To trim the water level in a skimmer, the owner turns an M8 rod with wet fingers, against a drag of up to 50 N mm. The knob for it goes on the rod's top end, which has a flat 3.0 mm from its axis over the last 7 mm; at the bottom of its 34 mm travel the knob's underside lands on a fixed cap, the datum, with the rod's end 7 mm above it. On the way up it passes the edge of a cup 22 mm from the rod's axis; it lives in salt spray, no metal is allowed, and the run is 1,000 a year.

The cup's edge sets the diameter. At 36 mm the knob passes it with 4 mm to spare, and the drag of 50 N mm needs less than 3 N at the rim.

It is turned from PVC rod, 10 mm high, with 1 mm chamfers on both edges so that it is kind to fingers. The underside is flat, because it is also the lower stop.

The rod enters a blind seat 7 mm deep, which leaves 3 mm of closed top. The seat is 8.2 mm across with a flat 3.1 mm from the axis, so there is 0.1 mm for cement on the round and on the flat, and the flat carries the torque. A 2.5 mm cutter mills the seat. Plain corners with a radius of 1.3 mm would touch the rod's two sharp corners, with no gap at all, so the cutter also plunges into each corner, to the seat's full depth. These reliefs clear the rod's corners by 0.19 mm, and leave 3.4 mm of the flat's width for the torque.

CAD program (OpenSCAD, mm):

```openscad
// Knob.

$fn = 96;

EDGE = 1;  // chamfer on both rims
SNUG = 0.2;
KNOB_D = 36;
KNOB_H = 10;
ROD_D = 8;
ROD_SEAT = 7;  // in the knob
ROD_FLAT = 1;
RELIEF_D = 2.5;  // the cutter's plunges, which clear the rod's sharp corners
RELIEF_X = 2;
RELIEF_Y = 2.3;
eps = 0.01;

// A shaft's section with a flat on +x.
module flatted(d, flat) {
    intersection() {
        circle(d = d);
        translate([-d, -d])
            square([d + d / 2 - flat, 2 * d]);
    }
}

module reliefs() {
    for (y = [-RELIEF_Y, RELIEF_Y])
        translate([RELIEF_X, y])
            circle(d = RELIEF_D);
}

module seat() {
    translate([0, 0, -eps])
        linear_extrude(ROD_SEAT + eps)
            union() {
                flatted(ROD_D + SNUG, ROD_FLAT);
                reliefs();
            }
}

difference() {
    hull() {
        cylinder(d = KNOB_D - 2 * EDGE, h = KNOB_H);
        translate([0, 0, EDGE])
            cylinder(d = KNOB_D, h = KNOB_H - 2 * EDGE);
    }
    seat();
}
```
